The flows of two tubes meet in the head of a pool cleaner and leave through a neck that the owner can twist off. Design the hollow head. Its open end, z = 0, takes a cemented ASA plate, an oval of 106 x 80 mm, with a lip of 100.2 x 74.2 mm that reaches 5 mm into the head, and two tube sockets that rise to z = 22.

The neck enters from the other end, on the same axis, and its shoulder rests at z = 98. Below that it is 48.1 mm round, then 46.4 mm down to z = 85. Two opposite lugs, 51.6 mm across and 3 mm thick with their tops at z = 92.75, each span 34°. Behind each trails a spring arm of 28.5° with a detent 0.9 mm high, 25° behind the lug. The neck goes in and locks with a quarter turn, clockwise as one looks into the mouth from outside. It pulls outward with 150 N. Inside there is up to 1 bar of vacuum, outside sun and chlorine; we build 30,000 a year.

A bell leads the wide oval smoothly into the round neck. It is ASA, which stands the weather and cements to the plate, injection moulded with a 2.8 mm wall. One core draws out of the wide end and another out of the mouth, so nothing inside is undercut.

The mouth is 48.4 mm in bore, through a ledge from z = 93 to z = 98. Two slots, 52 mm across, let the lugs and their arms through. After a quarter turn each lug lies under solid ledge with 0.25 mm of play. The overlap is 1.6 mm wide; over both lugs that is 47 mm2, or 3.2 MPa at 150 N. Notches in the ledge's underside catch the detents, lead-ins press the arms down, and end stops halt the turn.

Outside the slots only about 1.7 mm of wall remains, so a pull test should look there. Each broad face has two shallow valleys and a row of five low pips.

CAD program (build123d, mm):

```python
"""Head shell."""

import math
from build123d import *

def sin(degrees):
    return math.sin(math.radians(degrees))


def cos(degrees):
    return math.cos(math.radians(degrees))


def polar(radius, angle, about=(0, 0)):
    return about[0] + radius * cos(angle), about[1] + radius * sin(angle)


SIDES = (1, -1)
DRAFT = 1
WALL = 2.8
HEAD_ROWS = [(0, 53, 40, 0), (14, 52.6, 39.7, 0), (28, 52.1, 39.3, 0.3), (42, 51.2, 38.7, 1.2), (56, 49, 37.5, 2.1), (70, 44.4, 35.6, 2.2), (84, 37.2, 32.8, 1.3), (98, 27.8, 27.8, 0)]
VALLEY_AT, VALLEY_SPREAD = 25, 13
BELL_TOP = HEAD_ROWS[-1][0]
PIP_D, PIP_HEIGHT, PIP_FROM, PIP_PITCH, PIP_COUNT = 5.5, 1, 11, 12, 5
MOUTH_R = 24.2
MOUTH_LEDGE = 93
BAYONET_R = 25.8
BAYONET_FROM = -59
BAYONET_TURN = 90
ARM_TO = 3.5
DETENT = 0.9


def polygon(points, plane=Plane.XZ):
    with BuildSketch(plane) as sketch:
        with BuildLine():
            Polyline(*points, close=True)
        make_face()
    return sketch.sketch


def turned(points, place=Plane.XY):
    """The solid that a profile of (radius, height) points sweeps about the z axis of a place."""
    with BuildPart() as solid:
        revolve(polygon(points), Axis.Z)
    return place.location * solid.part


def head_section(height, wide, deep, valley):
    """An oval with two shallow valleys in each broad face."""
    points = []
    for angle in range(0, 360, 10):
        dent = valley * math.exp(-(((abs(angle % 180 - 90) - VALLEY_AT) / VALLEY_SPREAD) ** 2))
        points.append(((wide - dent) * cos(angle), (deep - dent) * sin(angle)))
    with BuildSketch(Plane.XY.offset(height)) as section:
        with BuildLine():
            Spline(*points, periodic=True)
        make_face()
    return section.sketch


def head_form(inset=0):
    """The bell of the head, less an inset all round."""
    sections = []
    for k, (height, wide, deep, valley) in enumerate(HEAD_ROWS):
        before, after = HEAD_ROWS[max(k - 1, 0)], HEAD_ROWS[min(k + 1, len(HEAD_ROWS) - 1)]
        steep = [math.hypot(1, (after[i] - before[i]) / (after[0] - before[0])) for i in (1, 2)]
        sections.append(head_section(height, wide - inset * steep[0], deep - inset * steep[1], valley))
    with BuildPart() as bell:
        loft(sections)
    return bell.part


def head_pips(side):
    """The row of small domes up the middle of one broad face."""
    ball = (PIP_D**2 / 4 + PIP_HEIGHT**2) / (2 * PIP_HEIGHT)
    with BuildPart() as pips:
        for k in range(PIP_COUNT):
            height = PIP_FROM + k * PIP_PITCH
            low, high = next((a, b) for a, b in zip(HEAD_ROWS, HEAD_ROWS[1:]) if a[0] <= height < b[0])
            deep = low[2] + (high[2] - low[2]) * (height - low[0]) / (high[0] - low[0])
            with Locations((0, side * (deep + PIP_HEIGHT - ball), height)):
                Sphere(ball)
    return pips.part


def head_outside():
    with BuildPart() as outside:
        add(head_form())
        for side in SIDES:
            add(head_pips(side))
    return outside.part


def sector(inner, outer, start, end, low, high):
    """A piece of a ring about the z axis, between two angles and two heights."""
    with BuildPart() as piece:
        revolve(polygon([(inner, low), (outer, low), (outer, high), (inner, high)]), Axis.Z, end - start)
    return Rot(0, 0, start) * piece.part


def detent(base, inner, outer):
    """A low ridge along x, whose flanks slope at 45 degrees."""
    with BuildPart() as ridge:
        extrude(polygon([(-DETENT - 0.5, base - 0.2), (DETENT + 0.5, base - 0.2), (0.3, base + DETENT), (-0.3, base + DETENT)], Plane.YZ.offset(inner)), outer - inner, dir=(1, 0, 0))
    return ridge.part


def head_mouth():
    """The bore for the neck, with the two slots through which its lugs pass"""
    start, end = BAYONET_FROM + BAYONET_TURN - 2, ARM_TO + BAYONET_TURN + 2
    with BuildPart() as mouth:
        add(turned([(0, MOUTH_LEDGE), (MOUTH_R, MOUTH_LEDGE), (MOUTH_R + 0.05, BELL_TOP - 0.5), (MOUTH_R + 0.55, BELL_TOP), (0, BELL_TOP)]))
        for turn in (0, 180):
            with BuildPart():
                add(turned([(0, MOUTH_LEDGE), (BAYONET_R + 0.2, MOUTH_LEDGE), (BAYONET_R + 0.26, BELL_TOP), (0, BELL_TOP)]))
                with BuildSketch(Plane.XY.offset(MOUTH_LEDGE)):
                    Polygon((0, 0), polar(2 * BAYONET_R, start + turn), polar(2 * BAYONET_R, end + turn), align=None)
                extrude(amount=BELL_TOP - MOUTH_LEDGE, taper=-DRAFT, mode=Mode.INTERSECT)
    return mouth.part


def head_room():
    """The room in which both tubes' flows meet. Its ceiling has a lead-in, a notch and an end stop for each bayonet lug"""
    with BuildPart() as room:
        add(head_form(WALL))
        split(bisect_by=Plane.XY.offset(MOUTH_LEDGE), keep=Keep.BOTTOM)
        for turn in (0, 180):
            for angle in (0, BAYONET_FROM + BAYONET_TURN - 2):
                add(Rot(0, 0, turn + angle) * detent(MOUTH_LEDGE, MOUTH_R - 1, BAYONET_R + 0.15))
            add(sector(MOUTH_R + 0.1, 2 * MOUTH_R, turn + BAYONET_FROM - 7, turn + BAYONET_FROM - 0.2, MOUTH_LEDGE - 2.5, BELL_TOP), mode=Mode.SUBTRACT)
    return room.part


with BuildPart() as shell:
    add(head_outside())
    add(head_room(), mode=Mode.SUBTRACT)
    add(head_mouth(), mode=Mode.SUBTRACT)

result = shell.part
```
